A gas valve sits behind the wall of an outdoor fire bowl, with its 40 mm collar against the inside and its neck pointing out through a 25 mm hole. The wall is 22 mm thick there, with a flat at least 62 mm across outside. Taking the collar's face as datum, the neck is threaded M20 × 1.5 and ends at 24.5 mm. Design the part that holds the valve from outside. A loose key with a 14 mm tip passes through it and turns the valve with up to 6 N·m, which mustn't turn the valve in the wall. The part is in plain view, in all weathers. Yearly quantity: 300.

The neck stands only 2.5 mm proud of the wall, too little thread for a plain nut. So the part has a sleeve, 24.5 mm in diameter and 19 mm long, that reaches into the hole and engages about 21 mm of the neck. It stops 3 mm short of the collar, so the wall is clamped and not the sleeve. It also fills the hole round the neck and centres the valve.

Outside is a disc 54 mm across and 5 mm thick, which fits the flat. Tightened to 25 N·m, the thread pulls with roughly 25 / (0.25 × 0.020) = 5 kN. The factor is 0.25 and not a plain nut's 0.2, because the wide disc rubs at about 20 mm radius. At a friction of 0.15 and 16 mm radius, the collar alone holds about 12 N·m against the key's 6.

Two 4 mm holes, 38 mm apart, take a pin spanner, so no hexagon shows. It is turned from brass C360, which threads easily, and chrome plated for weather and looks. The outer edge has a 1.5 mm chamfer.

The part in CadQuery (millimetres):

```python
"""Valve flange. z = 0 is the disc's back, on the wall's outside, 22 mm out from the collar's face; z points outward."""

import cadquery as cq

NECK_D = 20
ROSE_D, ROSE_T, ROSE_EDGE, SLEEVE_D, SLEEVE_L = 54, 5, 1.5, 24.5, 19
PIN_D, PIN_R = 4, 19  # for a pin spanner

result = (
    cq.Workplane("XY")
    .circle(ROSE_D / 2)
    .extrude(ROSE_T)
    .faces(">Z")
    .edges()
    .chamfer(ROSE_EDGE)
    .faces("<Z")
    .workplane()
    .circle(SLEEVE_D / 2)
    .extrude(SLEEVE_L)
    .faces(">Z")
    .workplane()
    .hole(NECK_D)
    .faces(">Z")
    .workplane()
    .polarArray(PIN_R, 0, 360, 2)
    .hole(PIN_D)
)
```
